A round force sensor under a robot has its cable socket on the outside. This block holds the socket and leads the cable in, sealed against coolant.

Datum: the sensor's axis and the flat ledge on which the block stands (height 0); x forward, y left.

- The sensor's guard is a cylinder of 190 mm. Its 14 mm cable hole is at y = -36 mm, height 23 mm, on the rear side. The joint is sealed with liquid gasket.
- Ledge: two M4 threads at x = -99 mm, y = -45 and -27 mm.
- The guard's flange leaves a gap from y = -57 to -15 mm.
- A plate overhead has its underside at height 48 mm; it is fitted later.
- Socket: faces rearward, flange 28 x 40 mm, shank 18 mm, two M3 screws 30 mm apart, one above the other.
- Load: plugging by hand.
- Yearly need: 400.

Two sealing faces at odds with each other, a flat one for the socket and a round one for the guard, call for a solid piece. At 400 a year I mill it from 6061-T6 bar.

The block is 28 mm wide, as the socket's flange is, and 45 mm high, which leaves 3 mm under the plate above. Its front is hollowed to a radius of 95.2 mm. Against the guard's 95 mm that leaves 0.2 mm for the liquid gasket.

A 20 mm bore, 13 mm deep, takes the socket's shank and room for its wires. From there a 10 mm bore leads to the guard's hole. It is narrower because it passes between the two M4 screws, which stand 18 mm apart: 1.75 mm of wall remains on each side.

Those screws run down through the full height, with their heads sunk 4 mm, so they are tightened from above before the plate goes on. The socket's M3 threads are blind and let no water in.

The model, in FreeCAD:

```python
"""Socket block. Here z = 0 lies 32 mm below the ledge, so the ledge is at z = 32."""

import FreeCAD as App
import Part
from FreeCAD import Vector

PITCH = {3: 0.5, 4: 0.7, 5: 0.8, 6: 1, 8: 1.25, 10: 1.5}
TAP_DRILL = {3: 2.5, 4: 3.3, 5: 4.2, 6: 5, 8: 6.8, 10: 8.5}
CLEARANCE = {3: 3.4, 4: 4.5, 5: 5.5, 6: 6.6, 8: 9, 10: 11, 12: 13.5}
COUNTERBORE = {3: 6, 4: 8, 5: 10, 6: 11, 8: 15, 10: 18, 12: 20}


def grid(us, vs, about=(0, 0)):
    return [(about[0] + u, about[1] + v) for u in us for v in vs]


def both(half):
    return -half, half


class Bolts:
    """Like screws along an axis: their heads bear at seat, and their threads begin at face."""

    def __init__(self, m, length, axis, points, seat, face):
        self.m = m
        self.length = length
        self.axis = axis
        self.points = points
        self.seat = seat
        self.face = face

    @property
    def clearance(self):
        return CLEARANCE[self.m]

    @property
    def counterbore(self):
        return COUNTERBORE[self.m]

    @property
    def way(self):
        return 1 if self.face > self.seat else -1

    @property
    def thread_end(self):
        return self.seat + self.way * (self.length + 2 * PITCH[self.m])

    @property
    def drill_end(self):
        return self.thread_end + self.way * 2 * PITCH[self.m]


class Seat:
    """Round holes from mouth to floor."""

    def __init__(self, axis, points, d, mouth, floor):
        self.axis = axis
        self.points = points
        self.d = d
        self.mouth = mouth
        self.floor = floor


SENSOR_Z = (6, 32)
GUARD_D = 190
SOCKET = (-36, 55)  # y and z of the sensor's socket
BLOCK_X, BLOCK_W, BLOCK_TOP, BLOCK_BED = (-118, -78), 28, 77, GUARD_D / 2 + 0.2
BLOCK_SCREWS = Bolts(4, 50, "z", grid((-99,), both(9), (0, SOCKET[0])), BLOCK_TOP - 4, SENSOR_Z[1])
BLOCK_SEATS = [Seat("x", [SOCKET], 20, BLOCK_X[0], -105), Seat("x", [SOCKET], 10, -105, BLOCK_X[1] + 1)]
SOCKET_SCREWS = Bolts(3, 10, "x", grid((0,), both(15), SOCKET), BLOCK_X[0] - 3, BLOCK_X[0])


def point(axis, p, at):
    """A point given across an axis: (y, z) across x, (x, y) across z."""
    return Vector(at, p[0], p[1]) if axis == "x" else Vector(p[0], p[1], at)


def drilled(shape, axis, points, d, a, b):
    """Round holes of one diameter, from a to b along the axis."""
    for p in points:
        start = point(axis, p, a)
        shape = shape.cut(Part.makeCylinder(d / 2, abs(b - a), start, point(axis, p, b) - start))
    return shape


def tapped(shape, b):
    shape = drilled(shape, b.axis, b.points, b.m, b.face - b.way * 0.01, b.thread_end)
    return drilled(shape, b.axis, b.points, TAP_DRILL[b.m], b.thread_end, b.drill_end)


def cleared(shape, b, sunk):
    """Clearance holes, with counterbores of that depth."""
    shape = drilled(shape, b.axis, b.points, b.counterbore, b.seat - b.way * sunk, b.seat)
    return drilled(shape, b.axis, b.points, b.clearance, b.seat, b.face + b.way * 0.01)


def seats(shape, holes):
    for s in holes:
        way = 1 if s.floor > s.mouth else -1
        shape = drilled(shape, s.axis, s.points, s.d, s.mouth - way * 0.01, s.floor)
    return shape


def block():
    """Its hollow face is bedded on the guard, round the cable hole."""
    height = BLOCK_TOP - SENSOR_Z[1]
    body = Part.makeBox(BLOCK_X[1] - BLOCK_X[0], BLOCK_W, height,
                        Vector(BLOCK_X[0], SOCKET[0] - BLOCK_W / 2, SENSOR_Z[1]))
    body = body.cut(Part.makeCylinder(BLOCK_BED, height + 2, Vector(0, 0, SENSOR_Z[1] - 1)))
    corners = [e for e in body.Edges
               if abs(e.CenterOfMass.x - BLOCK_X[0]) < 1e-4 and abs(e.CenterOfMass.y - SOCKET[0]) > 1]
    return body.makeFillet(2, corners)


part = block()
part = seats(part, BLOCK_SEATS)
part = cleared(part, BLOCK_SCREWS, sunk=5)
part = tapped(part, SOCKET_SCREWS)

result = part
Part.show(result)
```
